A junction box with an air valve on its lid has to ride on the side of a robot's elbow, further forward than the elbow's own mounting points reach.
- Mounting points: four round pads, 18 mm across, with M5 threads 9 mm deep, at X 90 and 122, Z −42 and 2, all in one plane.
- The box measures 125 × 80 mm and is centred at X 142, Z −20. It lies flat on this part. Its lugs take M5 screws at X 72 and 212, Z −42 and 2.
- Box, valve and fittings weigh about 0.6 kg.
- Round the pads the elbow's surface lies 7 mm below their plane, and ahead of X 150 about 20 mm.
- The arm swings fast, day and night, in cement dust that is wiped off wet.
- 800 a year.

The box covers all four mounting points, so whatever holds this part must end flush under it. A flat plate with countersunk M5 screws does that: the sinks are 11.2 mm across and about 3 mm deep.

That sets the thickness. At 5 mm, the sinks leave 2 mm of straight hole, and the same plate gives the box's four M5 screws about six turns of thread, so no nuts are needed behind it.

The plate reaches from X 62 to 222, which leaves metal round the lugs' threads. The box's middle is only 20 mm ahead of the front pads, and 0.6 kg there is 0.12 N m, little for a 5 mm plate even when the arm jerks.

It is laser-cut from 304, tapped, countersunk and tumbled. Stainless needs no paint, which the box would rub through, and wet cement dust doesn't rust it.

The part in CadQuery (millimetres):

```python
"""Box plate, drawn flat: X and Y here are the brief's X and Z. The box lies on the face at Z 0, and the face at Z 5 rests on the pads."""

import cadquery as cq

CLEARANCE = {3: 3.4, 4: 4.5, 5: 5.5, 6: 6.6, 8: 9, 10: 11, 16: 18}


def grid(us, vs):
    return [(u, v) for u in us for v in vs]


BOX_SCREWS = grid((90, 122), (-42, 2))
SHEET = 5
JUNCTION_BOX_AT = (142, -20)
JUNCTION_EARS = grid((-70, 70), (-22, 22))
BOX_PLATE = [(68, -56), (216, -56), (216, 16), (74, 36)]
CORNER_RADIUS = 6
SINK = 11.2  # takes the head of ISO 10642 M5

plate = (
    cq.Workplane("XY")
    .polyline(BOX_PLATE)
    .close()
    .offset2D(CORNER_RADIUS, "arc")
    .extrude(SHEET)
    .faces(">Z")
    .workplane(origin=(*JUNCTION_BOX_AT, SHEET))
    .pushPoints(JUNCTION_EARS)
    .hole(5)
)

# The YX plane faces -Z, out of the face at Z 0; its local x is Y and its local y is X.
result = (
    plate.copyWorkplane(cq.Workplane("YX"))
    .pushPoints([(y, x) for x, y in BOX_SCREWS])
    .cskHole(CLEARANCE[5], SINK, 90)
)
```
